A toy drone's camera tilts in a housing of two halves. You have the front half, which holds the camera and protects its lens. Datum: the tilt axis, along x; z points where the lens looks.

The rear half ends at z 2.6 with an outline of 17 x 13 mm, and has short ribs at x ±3 that reach inside yours to z 3.8. Two 1.4 x 4 mm screws come forward through it at x ±5.8, y 0; the wall under their heads ends at z 2.2. The camera module is 8.5 x 8.5 mm, from z 2.4 to 4.9, with a 6.6 mm barrel that reaches z 10.9. The housing turns between cheeks 17.4 mm apart.

A finger tilts it by pushing near the lens with about 1 N. The drone may land on its nose. 200,000 a year.

The lens must look out and yet not be the first thing to touch the ground. A round bezel stands 0.8 mm proud of the housing's face, and its rim at z 11.3 is 0.4 mm ahead of the barrel.

The part is an ABS cup with 1 mm walls, moulded along z and parted at the rim; the core forms the lens bore. From the face a tube of 8.8 mm runs back to z 4.9, where the module rests on it. Its bore is 0.1 to 0.3 mm wider than the barrel, so it centres the lens.

Two bosses reach z 2.2 to meet the rear half's screw seats. They are narrow, 2.8 mm, because the module takes up the middle, so I tie them to the tube and the side walls with ribs. The outline follows the rear half and stays 0.2 mm clear of each cheek.

The model, in CadQuery:

```python
"""Camera front."""

import math
import cadquery as cq

DRAFT = 1.0
CAMERA_WALL = 1
PLAY = 0.2
SMALL_SCREW = (1.4, 4)
PILOT = 0.8  # pilot hole over screw diameter
SEAT = 1.2
CAMERA_W = 17
CAMERA_R = 6.5
CAMERA_FRONT = 10.5
CAMERA_SPLIT = 2.6
CAMERA_BARREL_D = 6.6
MODULE_SIZE, MODULE_Z, CAMERA_SCREW = (8.5, 8.5, 2.5), 2.4, (5.8, 0)


def slope(degrees):
    return math.tan(math.radians(degrees))


def block(*sections):
    """A ruled body through rectangles (z, width, height, corner radius)."""
    outlines = []
    for z, width, height, radius in sections:
        outline = cq.Sketch().rect(width, height)
        if radius:
            outline = outline.vertices().fillet(radius)
        outlines.append(outline.moved(cq.Location((0, 0, z))))
    return cq.Workplane("XY").placeSketch(*outlines).loft(ruled=True)


def pad(at, size, root, tip, draft=DRAFT, leg=0):
    """A drafted block about a spot, with that size at its tip."""
    more = abs(root - tip) * slope(draft)
    return block(
        (root, size[0] + 2 * more, size[1] + 2 * more, leg and leg + more),
        (tip, size[0], size[1], leg),
    ).translate((*at, 0))


def turned(profile, at=(0, 0)):
    """A body of revolution about an upright axis, from corners (r, z)."""
    return cq.Workplane("XZ", origin=(*at, 0)).polyline(profile).close().revolve(360, (0, 0, 0), (0, 1, 0))


def peg(d, root, tip, draft=DRAFT):
    """A drafted boss or core pin along z, with diameter d at its tip."""
    return turned([(0, root), (d / 2 + abs(tip - root) * slope(draft), root), (d / 2, tip), (0, tip)])


def camera_body(wall=0.0):
    """Along z, which is the way the lens looks; the tilt axis is x."""
    def section(z, half, high, leg):
        return z, 2 * (half - wall), 2 * (high - wall), leg - wall
    half, r = CAMERA_W / 2, CAMERA_R
    return block(
        section(CAMERA_SPLIT, half - 0.04, r - 0.04, 2.4),
        section(CAMERA_FRONT - 0.8 - wall / 2, half - 0.15 - wall / 4, r - 0.15 - wall / 4, 2.4),
        section(CAMERA_FRONT - wall, half - 0.9 + wall / 2, r - 0.9 + wall / 2, 2),
    )


def pilot(at, mouth, screw, seat=SEAT, spare=0.6):
    """A blind hole for a thread-forming screw, with a lead-in, and deeper than the screw's tip by spare."""
    r, depth = PILOT * screw[0] / 2, screw[1] - seat + spare
    return turned([(0, mouth - 0.1), (r + 0.3, mouth - 0.1), (r, mouth + 0.2), (r - depth * slope(0.6), mouth + depth), (0, mouth + depth)], at)


CAMERA_SEAT = MODULE_Z - PLAY - SEAT

x, y = CAMERA_SCREW

# bosses for the back's two screws, tied to tube and wall
boss = (
    pad(CAMERA_SCREW, (2.8, 2.8), CAMERA_FRONT - 0.5, CAMERA_SEAT + SEAT, 0.6, 0.8)
    .union(pad((x - 0.1, y), (4, 1.6), CAMERA_FRONT - 0.5, MODULE_Z + MODULE_SIZE[2] + 0.2, 0.6))
    .union(pad((x + 1.5, y), (1.4, 1.6), CAMERA_FRONT - 1.5, CAMERA_SPLIT + 0.1, 0.6))
)
hole = pilot(CAMERA_SCREW, CAMERA_SEAT + SEAT, SMALL_SCREW)

result = (
    camera_body()
    .cut(camera_body(CAMERA_WALL))
    .union(turned([(0, CAMERA_FRONT - 0.5), (5, CAMERA_FRONT - 0.5), (4.6, CAMERA_FRONT + 0.8), (0, CAMERA_FRONT + 0.8)]))  # bezel
    .union(peg(CAMERA_BARREL_D + 0.2 + 2 * CAMERA_WALL, CAMERA_FRONT - 0.5, MODULE_Z + MODULE_SIZE[2]))  # the module stands on this tube
    .union(boss)
    .union(boss.mirror("YZ"))
    .cut(peg(CAMERA_BARREL_D + 0.1, 0, CAMERA_FRONT + 2, 0.6))
    .cut(hole)
    .cut(hole.mirror("YZ"))
)
```
